At each end of its stroke, a small air cylinder has to stop quietly on an elastic ring. The same ring serves both ends. Heights are from the floor of its recess.

- Recess: 1 mm deep; 9.6 mm across up to 0.5 mm, then a 9 mm opening. The ring must hold there with no other fastening.
- It stands 1 mm proud and meets a flat metal face.
- A 6 mm rod slides through the middle at one end.
- Each stop: 0.34 kg at 0.5 m/s, then a steady push of up to 113 N.
- When the ring is pressed on, air must still pass between its outside and its inside.
- Greased, oil-free air, -10 to 60 °C.
- 40,000 a year.

The ring has to be springy, tough and able to snap past a lip, so it is moulded in TPU; 40,000 a year pay for the mould.

A foot 9.6 mm wide and 0.5 mm high fills the undercut and holds the ring by 0.3 mm all round. The body above it is 9 mm, and the whole is 2 mm high, so 1 mm stands proud. The 6.5 mm bore clears the rod by 0.25 mm.

Four notches, 1.2 mm wide and 0.5 mm deep, cross the striking face and let air through at the stop. They leave about 23 mm² in contact, which puts 113 / 23 = 4.9 MPa on the ring at rest. How long it survives the 0.043 J blows must be tested. Walls lean at least 2° so the piece leaves the mould, which parts at the top of the foot.

The model, in build123d:

```python
"""Bumper. Origin: under its foot. Notches in the striking face let the air across."""

from math import radians, tan
from build123d import *

EDGE_BREAK = 0.15
BUMPER_D = 9
BUMPER_BORE = 6.5
BUMPER_H = 2
BUMPER_FOOT_D = 9.6
BUMPER_FOOT_H = 0.5
BUMPER_DRAFT = 2
NOTCHES = 4
NOTCH_W = 1.2
NOTCH_DEPTH = 0.5

lean = tan(radians(BUMPER_DRAFT))
with BuildPart() as bumper:
    with BuildSketch(Plane.XZ):
        Polygon((BUMPER_BORE / 2 + BUMPER_H * lean, 0), (BUMPER_FOOT_D / 2 - EDGE_BREAK, 0), (BUMPER_FOOT_D / 2, BUMPER_FOOT_H),
                (BUMPER_D / 2, BUMPER_FOOT_H), (BUMPER_D / 2 - (BUMPER_H - BUMPER_FOOT_H) * lean, BUMPER_H),
                (BUMPER_BORE / 2, BUMPER_H), align=None)
    revolve(axis=Axis.Z)
    with BuildSketch(Plane.XY.offset(BUMPER_H)):
        with PolarLocations((BUMPER_D + BUMPER_BORE) / 4, NOTCHES, start_angle=180 / NOTCHES):
            Rectangle(BUMPER_D - BUMPER_BORE, NOTCH_W)
    extrude(amount=-NOTCH_DEPTH, taper=BUMPER_DRAFT, mode=Mode.SUBTRACT)

result = bumper.part
```
